One servo turns both eyes of an android from side to side, ±30°. This part connects them.

Datum: midway between the two eye pins, with y to the rear. The eye pins are at x = ±29.5, y = 0, and the servo crank's pin is at x = 0, y = 20. All three are shoulder screws, 3 mm in diameter with a 2 mm long shoulder, on one level. Each pin swings on a radius of 14 mm, so the part moves without turning.

The eyeballs' centres are 14 mm ahead of their pins. At this level each ball ends in a flat 7 mm behind its centre and about 20 mm wide, whose corners swing back as the eye turns. The servo can push with 14 N. 100 a year.

Three pins on one level call for a flat T. Laser-cut aluminium 5052-H32, 1.5 mm thick, is light and leaves 0.5 mm of free play under the screw heads. The round ends are 6.4 mm across, with eyes reamed to 3.1 mm.

At 30° an eye's pin is 14 × cos 30° = 12.1 mm behind the eye's centre, while a corner of its flat has swung back to 11 mm. A 4 mm shank centred on the pins would reach in to 10.1 mm and touch. I therefore set the shank 2 mm behind the pins, which leaves about 1 mm.

The leg to the crank is the weakest place. The servo's 14 N acts 16 mm from the shank's edge, or 224 N mm. On 1.5 × 3.8²/6 = 3.6 mm³ that is 62 MPa, about a third of the alloy's yield strength.

CAD program (CadQuery, mm):

```python
"""Tie bar. Its shank lies behind its pins, clear of the eyes' backs in a side glance.

Drawn at its place in the head: the datum midway between the eye pins lies at x = 0, y = -34, and the bar's underside at z = 1604.95."""

import cadquery as cq

EYE_X = 29.5
EYE_Y = -48
LINK_GAP = 0.25
FACE_LINK_T = 1.5
PAN_CRANK = 14
PAN_Y = -28
TAIL_TOP = 1604.7

PAN_PINS = [(EYE_X, EYE_Y + PAN_CRANK), (-EYE_X, EYE_Y + PAN_CRANK), (0, PAN_Y + PAN_CRANK)]

low, shank = TAIL_TOP + LINK_GAP, EYE_Y + PAN_CRANK + 2
stem_end = PAN_PINS[2][1]

bar = (
    cq.Workplane("XY", origin=(0, 0, low))
    # shank
    .pushPoints([(0, shank)])
    .slot2D(2 * EYE_X + 4, 4)
    .extrude(FACE_LINK_T)
    # stem to the middle pin, slightly wider at the pin
    .polyline([(-1.9, shank), (1.9, shank), (2, stem_end), (-2, stem_end)])
    .close()
    .extrude(FACE_LINK_T)
    # eyes round the pins
    .pushPoints(PAN_PINS)
    .circle(6.4 / 2)
    .extrude(FACE_LINK_T)
    .pushPoints(PAN_PINS)
    .circle(3.1 / 2)
    .cutThruAll()
)

result = bar
```
